A steel grab loop on the outside of a robot's hollow plastic arm is held by an M6 x 70 countersunk screw that crosses the arm from its inner side, and this part fills the space between the walls along that screw. Datum is the loop's flat steel end, where the last 7.5 mm of the screw engage. The outer wall's curved inside lies about 6 mm from it. A hollow peg, 11 mm in diameter with a flat 4.8 mm from its axis, comes through that wall and ends at 14 mm. The inner wall's outside lies about 62.5 mm from the datum and has a 20.5 mm hole; nothing may stand more than 2 mm proud there, as the arm swings close past the chest. The screw is tightened to 1.5 N m, about 1,000 N, and the loop takes jerks of 200 N. 150 a year, bedded in epoxy.

Without a solid path between the walls, the screw would either pull the hollow arm together or need a deep pocket. This sleeve is the screw's washer, its guide and the plug of its own hole.

One end has to follow the curved inside of the outer wall and the other, in part, the arm's inner surface, so I print it in PA12 and paint it with the arm.

It is 20 mm in diameter. Around the peg's recess that leaves about 217 mm² on the wall: 1,000 N gives 5 MPa. The 90 degree countersink bears on 108 mm², or 9 MPa. Both are low enough to limit creep.

The recess is 11.5 mm with a matching flat, which lets the sleeve on in one position only, so that its shaped ends line up. To suit a peg with its flat at 4.8 mm, the recess would be 10.8 mm across, against 11 mm for the round of the peg, and printing, at ±0.3 mm, can use up those 0.2 mm. So the recess has its flat 4.45 mm from the axis, and I ask the peg's designer to move the peg's in from 4.8 to 4.2 mm, which leaves a 0.9 mm wall beside the screw's hole. The recess is then 10.2 mm across and the overlap 0.8 mm. A sleeve half a turn out comes nearest to going on: the corners of the peg's flat overlap the recess's round by 0.59 mm, of which printing both parts can take 0.55 mm. The peg must change before either part is made: with its flat at 4.8 mm it is 10.3 mm across, and this sleeve does not go on. The recess runs 1.5 mm past the peg's tip, so the sleeve seats on the wall and not on the peg. Because the far end fills its hole, the inner wall shares a sideways pull.

The part in build123d (millimetres):

```python
"""Left upper sleeve, at its place in the robot: x to the robot's left, y to its back, z up from the floor.
The brief's datum is peg_plane(1), whose z runs along the screw toward the inner wall. A foot is the socket that holds an end of the loop's tube on the arm; the peg is part of it."""

import math
from functools import cache
from build123d import *

UPPER_Y = -11  # plane of the shoulder and neck axes, and of the torso's seam
WALL = 3
BOND = 0.2
VALLEY_W = 45  # half width of the valley between the legs
SHIN = ((40, 226, 230, 2.1, 0), (80, 224, 209, 2.15, 0), (120, 220, 188, 2.3, 0), (160, 211, 164, 2.6, 2), (200, 204, 144, 2.8, 6), (268, 199, 122, 3.2, 15),
        (320, 197, 111, 3.5, 21), (370, 196, 105, 3.7, 26), (420, 196, 105, 3.9, 31), (470, 198, 107, 4, 36), (515, 195, 105, 4.1, 39), (560, 187, 98, 4.2, 40), (600, 178, 91, 4.3, 37))
THIGH = ((575, 173, 87, 4.4, 37), (650, 176, 94, 4.5, 41), (720, 177, 101, 4.5, 46), (800, 178, 103, 4.5, 48), (840, 174, 102, 4.3, 47), (865, 163, 97, 4, 43), (895, 143, 88, 3.6, 36))
HIPS = ((770, 160, -90, 84, 2.6), (800, 163, -104, 96, 2.6), (845, 166, -121, 114, 2.6), (890, 164, -129, 128, 2.6), (930, 153, -123, 124, 2.6), (962, 137, -111, 112, 2.6), (990, 115, -93, 94, 2.6), (1010, 96, -77, 77, 2.6))
TORSO = ((960, 115, -94, 95, 2.6), (1020, 112, -93, 94, 2.5), (1060, 110, -92, 93, 2.5), (1110, 111, -93, 92, 2.4), (1155, 116, -99, 92, 2.3), (1200, 128, -108, 93, 2.3), (1240, 147, -112, 93, 2.7),
         (1285, 163, -108, 93, 3.4), (1335, 171, -99, 91, 3.8), (1370, 171, -90, 83, 3.8), (1390, 163, -80, 72, 3.6), (1401, 137, -73, 61, 3), (1408, 84, -67, 48, 2.3))
ARM = ((805, 210, 227, -15, 5, 2), (812, 202, 234, -26, 15, 2), (825, 191, 241, -37, 28, 2.1), (850, 180, 246, -47, 44, 2.2), (900, 168, 255, -54, 61, 2.2), (950, 156, 253, -53, 68, 2.2),
       (1000, 151, 241, -42, 68, 2.2), (1030, 153, 228, -31, 60, 2.2), (1056, 156, 216, -18, 48, 2.2), (1072, 158, 211, -12, 42, 2.2), (1100, 158, 210, -16, 41, 2.2), (1150, 158, 208, -23, 38, 2.2),
       (1200, 158, 208, -30, 36, 2.2), (1240, 159, 214, -38, 36, 2.3), (1265, 163, 219, -45, 36, 2.4), (1290, 166, 218, -51, 35, 2.5), (1325, 168, 211, -51, 31, 2.5))
FACET_R, FACET_CROWN, FACET_ZS = 430, (249.5, 4, 895), (840, 1050)  # the oval face on the outside of the forearm
PAULDRON = ((1240, 147, 222, -47, 41, 2.6), (1280, 141, 224, -54, 42, 2.6), (1310, 135, 223, -59, 41, 2.6), (1340, 129, 219, -58, 38, 2.5), (1360, 129, 211, -52, 31, 2.4),
            (1376, 134, 197, -42, 21, 2.2), (1386, 144, 181, -28, 6, 2), (1390, 155, 167, -17, -5, 2))
BOW_TOP, BOW_BOTTOM = Vector(238, -2, 1258), Vector(246, 14, 1038)  # where the bowed tube leaves its feet
BOW_R = 230
CLEAR = {3: 3.4, 4: 4.5, 5: 5.5, 6: 6.6, 8: 9}  # clearance holes; a hole of the thread's own size is tapped
BOW_SCREW_AT, BOW_SEAT = 15, 11  # from the foot's mouth: along the chord to the screw, and toward the arm to the end's flat
BOW_SCREW, BOW_SCREW_LS, BOW_THREAD_L = 6, {1: 70, -1: 90}, 7.5  # the upper and the lower screw, and how much of each lies in the thread
PEG_D, PEG_FLAT, PEG_L, SLEEVE_D, SLEEVE_L, BOW_HOLE_PLAY = 11, 4.2, 14, 20, 90, 0.5  # the flat is deep enough to stop a sleeve that is half a turn out; the peg needs the same
UP = (Align.CENTER, Align.CENTER, Align.MIN)


def blend(rows, at):
    """The row at a place along the first column, on curves that pass through the given rows and never overshoot them."""
    k = max(0, min(len(rows) - 2, sum(r[0] <= at for r in rows) - 1))
    rate = lambda i: [(v - u) / (rows[i + 1][0] - rows[i][0]) for u, v in zip(rows[i], rows[i + 1])]
    slope = lambda i: [2 * p * q / (p + q) if p * q > 0 else 0 for p, q in zip(rate(max(i - 1, 0)), rate(min(i, len(rows) - 2)))]
    h = rows[k + 1][0] - rows[k][0]
    t = (at - rows[k][0]) / h
    return [(1 + 2 * t) * (1 - t) ** 2 * a + t * (1 - t) ** 2 * h * p + t * t * (3 - 2 * t) * b + t * t * (t - 1) * h * q for a, b, p, q in zip(rows[k], rows[k + 1], slope(k), slope(k + 1))]


@cache
def even(rows, step):
    """Rows at even steps along the outline: a loft through uneven sections bulges."""
    run = [0]
    for a, b in zip(rows, rows[1:]):
        run.append(run[-1] + math.hypot(b[0] - a[0], max(abs(v - u) for u, v in zip(a[1:], b[1:]))))
    count, along = round(run[-1] / step), [(s, *row) for s, row in zip(run, rows)]
    return [blend(along, run[-1] * k / count)[1:] for k in range(count + 1)]


def oval(turn, fullness):
    """A point of the unit section, so many radians round from the back."""
    u, v, r = -math.sin(turn), math.cos(turn), 1.0
    for _ in range(6):
        r -= (abs(r * u) ** fullness + (r * v) ** 2 - 1) * r / (fullness * abs(r * u) ** fullness + 2 * (r * v) ** 2)
    return r * u, r * v


def leg_point(row, turn):
    z, width, depth, fullness, valley = row
    u, v = oval(turn, fullness)
    return Vector(width * u, v * (depth - valley * math.exp(-((width * u / VALLEY_W) ** 2))), z)


def torso_point(row, turn):
    z, width, front, back, fullness = row
    u, v = oval(turn, fullness)
    return Vector(width * u, UPPER_Y + v * (back - UPPER_Y if v > 0 else UPPER_Y - front), z)


def arm_point(row, turn):
    z, inner, outer, front, back, fullness = row
    u, v = oval(turn, fullness)
    return Vector((inner + outer + u * (outer - inner)) / 2, (front + back + v * (back - front)) / 2, z)


SKINS = {  # rows, section, step between sections, points on each of a section's six arcs
    "shin": (SHIN, leg_point, 20, 8),
    "thigh": (THIGH, leg_point, 20, 8),
    "hips": (HIPS, torso_point, 15, 6),
    "torso": (TORSO, torso_point, 15, 6),
    "arm": (ARM, arm_point, 12, 3),
    "pauldron": (PAULDRON, arm_point, 9, 3),
}


@cache
def skin(name, inset=0, low=0, high=1700):
    """A smooth solid through a table of rows, between two heights; with an inset, the same surface moved that far inward."""
    rows, point, step, each = SKINS[name]
    count, sections = 6 * each, []
    grid = [[point(row, math.tau * k / count) for k in range(count)] for row in even(rows, step) if low <= row[0] <= high]
    for i, ring in enumerate(grid):
        below, over = grid[max(i - 1, 0)], grid[min(i + 1, len(grid) - 1)]
        spots = [p - (ring[(k + 1) % count] - ring[k - 1]).cross(over[k] - below[k]).normalized() * inset for k, p in enumerate(ring)]
        if i in (0, len(grid) - 1):  # flat ends
            spots = [Vector(p.X, p.Y, sum(q.Z for q in spots) / count) for p in spots]
        way = lambda k: (spots[(k + 1) % count] - spots[k - 1]) * (2 / 3) - (spots[(k + 2) % count] - spots[k - 2]) / 12
        arcs = [Edge.make_spline((spots + spots)[k : k + each + 1], [way(k), way(k + each)], parameters=list(range(each + 1)), scale=False) for k in range(0, count, each)]
        sections.append(Wire(arcs))
    return Solid.make_loft(sections)


def slab(x=(-300, 300), y=(-300, 300), z=(0, 1700)):
    return Solid.make_box(x[1] - x[0], y[1] - y[0], z[1] - z[0], Plane((x[0], y[0], z[0])))


@cache
def arm_skin(inset):
    """The arm under the pauldron, with the forearm's oval face."""
    x, y, z = FACET_CROWN
    ball = Solid.make_sphere(FACET_R - inset, Plane((x - FACET_R, y, z), x_dir=(-1, 0, 0), z_dir=(0, 0, 1)))
    return skin("arm", inset) - (slab((208, 300), (-70, 80), FACET_ZS) - ball)


BOW_CHORD = (BOW_TOP - BOW_BOTTOM).length
BOW_HALF = math.degrees(math.asin(BOW_CHORD / 2 / BOW_R))
BOW_ALONG = (BOW_TOP - BOW_BOTTOM).normalized()
BOW_OUT = (Vector(1, 0, 0) - BOW_ALONG * BOW_ALONG.X).normalized()


def foot_plane(end):
    """The mouth of the upper (1) or lower (-1) foot of the left tube; z runs on into the arm, x points away from it."""
    way = BOW_ALONG * end * math.cos(math.radians(BOW_HALF)) - BOW_OUT * math.sin(math.radians(BOW_HALF))
    return Plane(BOW_TOP if end > 0 else BOW_BOTTOM, x_dir=BOW_OUT - way * way.dot(BOW_OUT), z_dir=way)


TUBE_END_FLAT = Plane(Vector(-BOW_SEAT, 0, BOW_SCREW_AT).rotate(Axis.Y, BOW_HALF), x_dir=(0, 1, 0), z_dir=Vector(-1, 0, 0).rotate(Axis.Y, BOW_HALF))


def peg_plane(end):
    """On the flat of a tube's end; z runs along the screw, across the left arm."""
    return Plane(foot_plane(end).location * TUBE_END_FLAT.location)


def bow_screw_plane(end):
    """The top of the screw's head, flush with the arm's inner side."""
    return peg_plane(end).offset(BOW_SCREW_LS[end] - BOW_THREAD_L)


def peg_outline(play=0):
    """Its flat clocks the sleeve."""
    with BuildSketch() as outline:
        Circle((PEG_D + play) / 2)
        split(bisect_by=Plane.YZ.offset(PEG_FLAT + play / 2), keep=Keep.BOTTOM)
    return outline.face()


def skin_at_foot(end, inset):
    return skin("pauldron", inset) if end > 0 else arm_skin(inset)


@cache
def bow_sleeve(end, side):
    """It backs the outer wall behind a foot and fills the hole in the inner wall, so that both walls share a sideways pull. The upper sleeve's far end is flush at the bottom and up to about 1.6 mm proud at the top"""
    plane, head = peg_plane(end), HEADS["ISO10642"][BOW_SCREW][0]
    with BuildPart() as piece:
        with Locations(plane):
            Cylinder(SLEEVE_D / 2, SLEEVE_L, align=UP)
        add(arm_skin(0) + Solid.make_cylinder(SLEEVE_D, BOW_SCREW_LS[end] - BOW_THREAD_L, plane), mode=Mode.INTERSECT)
        add(Solid.make_cylinder(SLEEVE_D, 2 * PEG_L, plane) - skin_at_foot(end, WALL + BOND), mode=Mode.SUBTRACT)
        extrude(plane * peg_outline(BOW_HOLE_PLAY), PEG_L + 1.5, mode=Mode.SUBTRACT)
        with Locations(bow_screw_plane(end)):
            CounterSinkHole(CLEAR[BOW_SCREW] / 2, head / 2, counter_sink_angle=90)
    return piece.part if side > 0 else mirror(piece.part, Plane.YZ)


HEADS = {"ISO4762": {3: (5.5, 3), 4: (7, 4), 5: (8.5, 5), 6: (10, 6), 8: (13, 8)}, "ISO7380": {3: (5.7, 1.65), 4: (7.6, 2.2), 5: (9.5, 2.75), 6: (10.5, 3.3)}, "ISO10642": {5: (11.2, 3.1), 6: (13.44, 3.72)}}

result = bow_sleeve(1, 1)
```
